- Closes the part of an operator's cabin's rear that lies beside the door, and lets in one cable.
- Measured from the left corner post's outer edge and from the floor, seen from inside:
  - the post is 60 mm wide;
  - the roof beam's underside is at 2,260 mm;
  - the door's edge flange shuts against this wall at 450 mm across.
- The cable is 10 mm thick with a 12-pin M23 plug. It comes up outside, 305 mm across, from a drag chain that ends at 1,435 mm. It must enter above that, and nothing may tug at the part inside. The chain is 150 mm wide and runs 1 mm behind this wall; nothing else on the cabin can carry its end.
- The cabin moves up and down all day, by up to 2,400 mm. The wall takes the door's closing, the chain's end with up to 4 kg, and 1 kN from a person who leans on wall or door while the cabin is up.
- 12 a year.

This is a plain closing sheet with a door stop and a cable entry: 2 mm DC01, laser-cut, welded to the corner post and painted with the cabin. It needs no folds.

As drawn it is too weak to lean on. It hangs from the post alone, so 1 kN where the door shuts, 390 mm out from the post, bends it by 63 mm with 260 N/mm², even if its whole height helps; DC01 can yield at 140. Before it is made, it needs two rails of 40 x 40 x 3 mm square tube inside, 500 and 1,100 mm above the floor, from the post to 440 mm across, welded to post and sheet. The cabin's left wall, a 2 mm sheet, covers the post's inner side up to 10 mm from this one: its rear edge needs a notch 40 mm deep and 50 mm high at each rail, so that the rail meets the post itself. The model still lacks both the rails and these notches. Either rail takes the 1 kN alone with about 85 N/mm².

It is 460 mm wide and 2,260 mm high, and fills the height from floor to roof beam. It starts 10 mm in from the post's edge, which leaves 50 mm of overlap for the weld. At the other side it laps the door's flange by 20 mm, so the door shuts against it and the gap is covered.

The cable enters by a window 40 x 140 mm, with its middle at 1,665 mm. The plug passes through it sideways. Its laser-cut edge is bare as drawn and would chafe the cable: a rubber edge strip for 2 mm sheet must go round it after painting.

Below the window, at 1,555 mm, two 8 mm holes 20 mm apart take a cable tie. It holds the cable between chain and window, so the chain's pull ends there.

The tie can't hold the chain itself, and as drawn nothing does: up to 4 kg of chain would drag on the cable. Before the wall is made, it needs two 6.6 mm holes for M6 screws into the chain's end bracket, at 260 and 350 mm across and 1,405 mm up.

CAD program (CadQuery, mm):

```python
"""Cabin rear wall, seen from inside.

x starts at the wall's left edge, 10 mm in from the post's outer edge; y starts at the floor.
"""

import cadquery as cq

DUCT = (120, 140, 3)
DUCT_Z = 5100
CABIN_CHAIN_RUNS = (2300, 150)
CABIN_X = (630, 1810)
CABIN_Z = (1190, 3855)
CABIN_BEAM = (60, 200, 4)
CABIN_FLOOR_T = 5
CABIN_FLOOR_Z, CABIN_EAVES = CABIN_Z[0] + CABIN_BEAM[1] + CABIN_FLOOR_T, CABIN_Z[1] - CABIN_BEAM[1]
REAR_WALL_W = 460
TIE_SLOT, COMB = 8, (40, 20)  # the comb's tooth at a chain's fixed end: length and width
CABIN_ENTRY = (935, 3060)  # x and z in the hall
BUNDLE = 11
BEYOND = 120  # the cables are tied that far beyond the chain's moving end

T = 2
HEIGHT = CABIN_EAVES - CABIN_FLOOR_Z

# the wall's corner stands at the origin
u, v = CABIN_ENTRY[0] - CABIN_X[0] - 10, CABIN_ENTRY[1] - CABIN_FLOOR_Z
chain_bend_z = DUCT_Z - DUCT[1] / 2 - 50 - CABIN_CHAIN_RUNS[0]
tie_v = chain_bend_z + CABIN_CHAIN_RUNS[1] + BEYOND - CABIN_FLOOR_Z

# cable entry
entry = (
    cq.Workplane("XY")
    .center(u, v)
    .rect(40, 140)
    .extrude(T)
    .edges("|Z")
    .fillet(15)
)

wall = (
    cq.Workplane("XY")
    .box(REAR_WALL_W, HEIGHT, T, centered=False)
    .cut(entry)
)

# holes for the tie at the chain's moving end
apart = max(BUNDLE, COMB[1])
ties = (
    cq.Workplane("XY")
    .pushPoints([(u - apart / 2, tie_v), (u + apart / 2, tie_v)])
    .circle(TIE_SLOT / 2)
    .extrude(T)
)

result = wall.cut(ties)
```
